We need the foot of a glowing jellyfish robot: it carries the body, spreads light from inside and should look like a soft, wavy hem. Datum: body axis, table z 0, x toward the charging port, mm.

It hangs from a chassis whose rim is at radius 72.4, z 26.3 to 28.3, under a dome 180 across with its underside at z 30.5. The chassis floor, radius 46.5, rests on it at z 14; a cover clamps it from below at z 12, with a pilot of radius 42.9 and a key 4 wide reaching to radius 44.5 at 90°. Chassis ribs reach radius 66.8 down to z 18.3; the port's trough reaches radius 62 at z 14 and 67 at z 17.5.

Keep a plug's way of 14 x 8.4 open at z 20.9 on +x. Sound from the cover's underside, z 10, must escape. Mass 720 g, its centre no higher than 83; slaps of 200 N; slopes of 10°. It comes off for repairs. 3,000 a year.

Silicone of Shore A 70, compression moulded, spreads the light, grips the table and still carries the body on a 2.5 mm wall.

The hem runs in six lobes. They touch down at radius 57.5, so the nearest tipping edge is 57.5 x cos 30° = 49.8 mm out, and with the mass at 83 mm the robot tips at 31 degrees. Between them the hem rises to about 8 mm and lets the sound out. One notch faces +x, which leaves the plug's opening clear of the feet. Under a slap the lobes flex before the cover reaches the table.

At the top, a bead of radius 71.6 snaps behind the chassis's rim. It stretches by 0.8 / 71.6, about 1%, so it goes on and off by hand. At the bottom, a 2 mm flange with an opening of radius 43 is trapped between chassis and cover. Its notch takes the key, so the lobes can't creep round.

The model, in CadQuery:

```python
"""Skirt."""

import math

import cadquery as cq

LOBES = 6
DOME_R = 90
LIP_Z = 30.5
SKIRT_R, SKIRT_FLANGE_R, SKIRT_FLANGE_Z = 76, 47.5, 12
SKIRT_LOBE = [(73.5, 21), (70, 11.5), (64.5, 3.6), (57.5, 0), (51, 3.6)]
SKIRT_NOTCH = [(73.5, 22), (69, 15), (63.5, 10), (57, 8), (52, 9)]
SKIRT_WAVE = [0, 0.1, 0.35, 0.75, 1, 0.75, 0.35, 0.1]  # share of the notch's section, at even steps from lobe to lobe
SKIRT_WALL = 2.5
SKIRT_OPEN_R, SKIRT_FLANGE_T, SKIRT_KEY = 43, 2, 1.5  # its opening, the flange round it and the key that clocks it
SKIRT_CATCH = 0.8  # bead that snaps behind the chassis's flange
WALL = 2
PLAY = 0.2
FLOOR_Z = SKIRT_FLANGE_Z + SKIRT_FLANGE_T
FLOOR_R = 46.5
FLANGE_Z, FLANGE_R = 26.3, 72.4
FLANGE_TOP = FLANGE_Z + WALL
KEY_W = 4
KEY_ANGLE = 90
PORT_Z = 22.5
USB_MOUTH = (8.34, 2.56)
USB_SHELL = 0.3
USB_X = 67
USB_Z = PORT_Z - USB_MOUTH[1] / 2 - USB_SHELL
PLUG_CLEAR = (14, 8.4)


def polar(r, angle, z=0):
    a = math.radians(angle)
    return cq.Vector(r * math.cos(a), r * math.sin(a), z)


def skirt_body(inset=0):
    """The skirt as a solid, or the room so far inside it, which runs out past the top."""
    top, flange, count = cq.Vector(SKIRT_R, LIP_Z), cq.Vector(SKIRT_FLANGE_R, SKIRT_FLANGE_Z), 14
    curves = [
        cq.Edge.makeSpline([top, *[cq.Vector(*p) for p in section], flange])
        for section in (SKIRT_LOBE, SKIRT_NOTCH)
    ]

    def inside(curve, t):
        tangent = curve.tangentAt(t)
        return curve.positionAt(t) + cq.Vector(tangent.y, -tangent.x) * inset

    rows = [[inside(c, k / count) for c in curves] for k in range(1, count)]
    rows = [[top + cq.Vector(-0.95, 0.3) * inset] * 2, *rows, [flange + cq.Vector(0.7, 1) * inset] * 2]
    wave = SKIRT_WAVE * LOBES
    rings = []
    for lobe, notch in rows:
        spots = [lobe + (notch - lobe) * share for share in wave]
        points = [polar(s.x, 90 + 360 * k / len(wave), s.y) for k, s in enumerate(spots)]
        ring = cq.Edge.makeSpline(points, periodic=True, parameters=list(range(len(wave) + 1)))
        rings.append(cq.Wire.assembleEdges([ring]))
    return cq.Workplane(obj=cq.Solid.makeLoft(rings))


def plug_room():
    """The way for a charging plug's grip, from the socket's mouth outward."""
    return (
        cq.Workplane("YZ", origin=(USB_X - 1, 0, USB_Z))
        .rect(*PLUG_CLEAR)
        .extrude(DOME_R / 2)
        .edges("|X")
        .fillet(2.5)
    )


catch_r, wall_r = FLANGE_R - SKIRT_CATCH, SKIRT_R - SKIRT_WALL / 2

# bead behind the chassis's flange, with its lead-in on top
bead = (
    cq.Workplane("XZ")
    .polyline([
        (catch_r, FLANGE_TOP),
        (wall_r - 0.6, FLANGE_TOP),
        (wall_r, LIP_Z),
        (catch_r + 1, LIP_Z),
        (catch_r, FLANGE_TOP + 0.8),
    ])
    .close()
    .revolve(360, (0, 0, 0), (0, 1, 0))
)

# opening and key notch
opening = (
    cq.Workplane("XY")
    .circle(SKIRT_OPEN_R)
    .extrude(LIP_Z)
    .union(
        cq.Workplane("XY")
        .polarArray(SKIRT_OPEN_R, KEY_ANGLE, 360, 1)
        .rect(2 * (SKIRT_KEY + PLAY), KEY_W + 2 * PLAY)
        .extrude(LIP_Z)
    )
)

# seat for the chassis
seat = cq.Workplane("XY", origin=(0, 0, FLOOR_Z)).circle(FLOOR_R + 0.5).extrude(SKIRT_WALL)

skirt = (
    skirt_body()
    .cut(skirt_body(SKIRT_WALL))
    .union(bead)
    .cut(opening)
    .cut(seat)
    .cut(plug_room())
)

result = skirt
```
